Background: a small workboat has thin plastic hulls. Cross members and bin supports are screwed to the hull's side from outside, and this part receives those screws inside.

- The hull wall is 3.3 mm thick and flat here. Screws are M8, in a vertical pair 70 mm apart; some places use only the upper one.
- Screws reach 9.5 to 11 mm past the wall's inner face.
- At cross members, steel sleeves 13 mm in diameter pass through the wall and land on this part.
- A 9 mm plywood panel often stands alongside, its face 9.5 mm from the screws' axis.
- Worst load: 750 N per screw, in or out.
- No water may follow a screw into the hull. The inside cannot be reached once the hull is closed.
- 520 a year.

The inside is closed for good, so this must be a captive nut that cannot turn, leak or corrode away. A bar of 6061-T6, 19.05 × 22.225 mm, is sawn to 110 and bonded to the wall.

The 19.05 width puts its side against the plywood panel, which gives a second bonded face. The length leaves 20 mm beyond each screw. Less the two sleeve holes, the front face bonds over about 1,800 mm². Two screws pushing in with 1,500 N load that bond to 0.8 MPa; pulling out only presses the bar against the wall.

The M8 holes are blind. Thread runs 14.5 deep, beyond the longest screw's 11, and the drill point stops about 2.5 short of the back, so water in the thread goes no further. The part is symmetrical end to end, so it cannot be bonded in upside down. The bonding faces stay bare.

The part in build123d (millimetres):

```python
"""Cleat."""

import math
from build123d import *

def tan(degrees):
    return math.tan(math.radians(degrees))


PITCH = {3: 0.5, 4: 0.7, 5: 0.8, 6: 1, 8: 1.25, 12: 1.5, 16: 1.5, 20: 1.5}  # M12 to M20: EN 60423 gland threads
CLEAT, CLEAT_HOLES, CLEAT_THREAD = (19.05, 110, 22.225), (-35, 35), 14.5
DOWN, UP = (Align.CENTER, Align.CENTER, Align.MAX), (Align.CENTER, Align.CENTER, Align.MIN)
FLIP = Rot(180, 0, 0)


def drill(places, d, depth):
    """Holes down the -Z of each place."""
    with Locations(*places):
        Cylinder(d / 2, depth, align=DOWN, mode=Mode.SUBTRACT)


def drill_blind(places, d, depth):
    drill(places, d, depth)
    with Locations(*[place * Pos(0, 0, -depth) * FLIP for place in places]):
        Cone(d / 2, 0, d / 2 / tan(59), align=UP, mode=Mode.SUBTRACT)


def tap_drill(size):
    return round(size - PITCH[size] + 0.001, 1)


def tap_blind(places, size, depth):
    drill_blind(places, tap_drill(size), depth + 2.5 * PITCH[size])
    drill(places, size, depth)


with BuildPart() as part:
    Box(*CLEAT, align=DOWN)
    tap_blind([Pos(0, y) for y in CLEAT_HOLES], 8, CLEAT_THREAD)

result = part.part
```
